- Holds the outer ring of the bearing that carries a robot's tool flange, and the seal in front of it.
- Datum: a flat face in the wrist housing, height 0, on the flange's axis. The recess round it is 107.5 mm across and 10 mm deep to the housing's front.
- The bearing's ring, 90 mm outside, ends 4 mm below the datum; shims set its clamping.
- The housing has eight M3 threads on a 98 mm circle, the first at 22.5°.
- The seal is 70 × 80 × 7 mm. The turning flange is 70 mm across.
- A 5 mm assembly hole in the datum face, 49.5 mm from the axis at 0°, must end up covered.
- Worst tilting moment: 43 N m.
- Nothing may stand out of the housing's front. Spatter outside, grease inside.
- 400 a year.

One ring can do all of it: press the bearing, hold the seal and cover the hole. It is round throughout, so I turn it from 6061 tube and only counterbore it on the mill.

A spigot of 89.96 mm reaches 4 mm down to the bearing's ring and centres the part in the housing's 90 mm bore, where the bearing sits. The flange is 107 mm across and 10 mm thick, flush with the housing, and lies over the assembly hole, which falls between two screws. Its underside gets liquid gasket: metal on metal would let grease creep out past the spigot and from the hole.

The seal's 80 mm bore stops at a lip 1.5 mm thick, open to 73 mm. The lip keeps the seal from walking out and shields it from spatter, with 1.5 mm of air round the flange.

At 43 N m the worst screw gets 4 × 43/(8 × 0.098) = 220 N, easy for M3. The heads sit 4 mm deep, 1 mm below the front.

CAD program (build123d, mm):

```python
"""Retainer for the tool flange's bearing and seal. Z is the flange's axis and points out of the housing; the datum face lies at z = 82, the housing's front at z = 92."""

import math
from collections import namedtuple
from build123d import *

CLEAR = {3: 3.4, 4: 4.5, 5: 5.5, 6: 6.6, 8: 9, 10: 11, 12: 13.5, 14: 15.5}  # clearance holes
HEAD = {3: (5.5, 2.5), 4: (7, 3), 5: (8.5, 4), 6: (10, 5), 8: (13, 6), 10: (16, 8), 12: (18, 10), 14: (21, 12)}  # ISO 4762: head, socket
SLIP = 0.02  # off the radius of a spigot
LEAD = 0.5  # lead-in chamfer
WAYS = {"+X": (1, 0, 0), "-X": (-1, 0, 0), "+Y": (0, 1, 0), "-Y": (0, -1, 0), "+Z": (0, 0, 1), "-Z": (0, 0, -1)}
DOWN = (Align.CENTER, Align.CENTER, Align.MAX)
CUT = Mode.SUBTRACT


def polar(radius, angle, centre=(0, 0)):
    return centre[0] + radius * math.cos(math.radians(angle)), centre[1] + radius * math.sin(math.radians(angle))


def circle_of(pcd, count, start=0, centre=(0, 0)):
    return [polar(pcd / 2, start + 360 * k / count, centre) for k in range(count)]


def lift(axis, level, point):
    """The point at a level of an axis; point gives the other two coordinates in their order."""
    k = "XYZ".index(axis[-1])
    return (*point[:k], level, *point[k:2])


def facing(way, level, point=(0, 0)):
    """A place on a face, its z pointing out of the face."""
    return Location(Plane(lift(way, level, point), x_dir=(0, 1, 0) if way[1] == "X" else (1, 0, 0), z_dir=WAYS[way]))


def spots(way, level, points):
    return [facing(way, level, p) for p in points]


def rounded_wire(corners, axis="Z", level=0, inset=0):
    """A closed outline through corners (a, b[, radius]), moved inward by inset."""
    pts = [Vector(*c[:2]) for c in corners]
    hand = math.copysign(1, sum(a.cross(b).Z for a, b in zip(pts, pts[1:] + pts[:1])))
    at, runs = (lambda p: lift(axis, level, (p.X, p.Y))), []
    for k, p in enumerate(pts):
        a, b = (p - pts[k - 1]).normalized(), (pts[(k + 1) % len(pts)] - p).normalized()
        turn = math.atan2(a.cross(b).Z, a.dot(b))
        left = Vector(-a.Y - b.Y, a.X + b.X).normalized()
        p = p + left * (hand * inset / math.cos(turn / 2))
        radius = max(corners[k][2] - inset * hand * math.copysign(1, turn), 1.5) if len(corners[k]) > 2 else 0
        reach, sag = radius * abs(math.tan(turn / 2)), radius * (1 / math.cos(turn / 2) - 1)
        runs.append((p - a * reach, p + left * math.copysign(sag, turn), p + b * reach) if radius else (p,))
    edges = []
    for run, following in zip(runs, runs[1:] + runs[:1]):
        edges += [Edge.make_three_point_arc(*map(at, run))] if len(run) > 1 else []
        edges.append(Edge.make_line(at(run[-1]), at(following[0])))
    return Wire(edges)


def pear_wire(pear, axis="Z", level=0, inset=0):
    """Two circles (centre, radius, centre, radius) and their outer tangents."""
    c1, r1, c2, r2 = pear[0], pear[1] - inset, pear[2], pear[3] - inset
    way, spread = math.degrees(math.atan2(c2[1] - c1[1], c2[0] - c1[0])), math.degrees(math.acos((r1 - r2) / math.dist(c1, c2)))
    one, two = ([lift(axis, level, polar(r, way + t, c)) for t in turns] for c, r, turns in ((c1, r1, (spread, 180, -spread)), (c2, r2, (-spread, 0, spread))))
    return Wire([Edge.make_three_point_arc(*one), Edge.make_line(one[2], two[0]), Edge.make_three_point_arc(*two), Edge.make_line(two[2], one[0])])


def sketch(outline, axis="Z", level=0, inset=0):
    """The face inside a list of corners, or inside a pear."""
    return Face((pear_wire if isinstance(outline, tuple) else rounded_wire)(outline, axis, level, inset))


def half_section(corners):
    """A sketch (r, z[, radius]) to revolve about Z."""
    return sketch(corners, "Y")


def stepped(outside, bore=(), lead=LEAD):
    """Half section of a turned piece. outside: the first z, then (diameter, z where it ends); bore likewise. Outer corners are chamfered."""
    def chain(steps):
        ends = [steps[0], *(z for _, z in steps[1:])]
        return [(d / 2, z) for (d, _), a, b in zip(steps[1:], ends, ends[1:]) for z in (a, b)]
    pts = chain(outside) + (chain(bore)[::-1] if bore else [(0, outside[-1][1]), (0, outside[0])])
    out = []
    for before, p, after in zip(pts[-1:] + pts, pts, pts[1:] + pts[:1]):
        a, b = Vector(*p) - Vector(*before), Vector(*after) - Vector(*p)
        size = min(lead, a.length / 3, b.length / 3)
        cut = p[0] > 0 and a.cross(b).Z > 0 and size >= 0.1
        out += [(round(q.X, 4), round(q.Y, 4)) for q in (Vector(*p) - a.normalized() * round(size, 1), Vector(*p) + b.normalized() * round(size, 1))] if cut else [p]
    return out


def drill(places, d, depth):
    with Locations(*places):
        Cylinder(d / 2, depth, align=DOWN, mode=CUT)


Bearing = namedtuple("Bearing", "name bore outside width rollers grams")
J6_BEARING = Bearing("crossed roller bearing RB6013, 60 x 90 x 13, preloaded, 24.3 kN", 60, 90, 13, True, 300)
J6_FRONT_SEAL = (70, 80, 7)
WRIST_FACE = 92
J6_BEARING_X = 65
J6_RETAINER_X = 82
RETAINER_D, RETAINER_SCREWS = 107, circle_of(98, 8, 22.5)
J6_RING_END = J6_BEARING_X + J6_BEARING.width
RETAINER_SEAT = WRIST_FACE - 4
RETAINER = stepped([J6_RING_END, (J6_BEARING.outside - 2 * SLIP, J6_RETAINER_X), (RETAINER_D, WRIST_FACE)], [J6_RING_END, (J6_FRONT_SEAL[1], WRIST_FACE - 1.5), (73, WRIST_FACE)], 0.4)


def sink(way, top, floor, points, size, depth):
    """Counterbored holes for cap screws, whose heads bear on floor."""
    drill(spots(way, top, points), HEAD[size][0] + 0.7, abs(top - floor))
    drill(spots(way, floor, points), CLEAR[size], depth)


with BuildPart() as part:
    revolve(half_section(RETAINER), Axis.Z)
    sink("+Z", WRIST_FACE, RETAINER_SEAT, RETAINER_SCREWS, 3, RETAINER_SEAT - J6_RETAINER_X)

result = part.part
```
